A busway joint under the ceiling is closed by a nut whose outer head twists off at the right torque. From the floor nobody can see whether that has happened. We need a marker that sits on the outer head and leaves with it, one per joint, 2,000 a year.

The outer head has a groove, 15 mm across and 2 mm wide, between flats of 19 mm. Beyond the groove 8 mm of hexagon remain for the spanner, and the marker must leave these free. Below the groove lies a second head for later service, which the fitter should not use by mistake. The marker goes on by hand after the nut is made, and must stay on in transport. It must not feed a fire.

A bright red disc, 56 mm across, is about three times as wide as the nut and easy to see against grey steel. It also covers the service head: a socket or ring spanner put on from the end stops at the disc.

It has to go on sideways, because the hexagon is wider than the groove. A 14 mm slot runs from the rim to a 15.3 mm hole. The sheet springs open by 1 mm as it passes the 15 mm groove and then closes behind it. The slot's mouth is rounded at 2 mm to find the groove.

Flame-retardant polycarbonate is tough enough to snap on without cracking. At 1.5 mm it lies loosely in the 2 mm groove. A flat shape like this is cut from sheet with a steel-rule die, which costs far less than a mould.

CAD program (FreeCAD, mm):

```python
"""Torque tag. Clips in the groove of the nut's outer head."""

import math

import FreeCAD as App
import Part
from FreeCAD import Vector

TAG_D, TAG_T, TAG_HOLE, TAG_SLOT, TAG_R = 56, 1.5, 15.3, 14, 2

# Where the sides of the slot meet the rim and the hole
x = TAG_SLOT / 2
y_rim = -math.sqrt((TAG_D / 2) ** 2 - x ** 2)
y_hole = -math.sqrt((TAG_HOLE / 2) ** 2 - x ** 2)

rim_right, rim_left = Vector(x, y_rim, 0), Vector(-x, y_rim, 0)
hole_right, hole_left = Vector(x, y_hole, 0), Vector(-x, y_hole, 0)

outline = Part.Wire([
    Part.Arc(rim_right, Vector(0, TAG_D / 2, 0), rim_left).toShape(),
    Part.LineSegment(rim_left, hole_left).toShape(),
    Part.Arc(hole_left, Vector(0, TAG_HOLE / 2, 0), hole_right).toShape(),
    Part.LineSegment(hole_right, rim_right).toShape(),
])

tag = Part.Face(outline).extrude(Vector(0, 0, TAG_T))

# Round the two corners at the mouth of the slot
corners = [e for e in tag.Edges if e.BoundBox.YMax < -TAG_D / 4]
tag = tag.makeFillet(TAG_R, corners)

result = tag
Part.show(result)
```
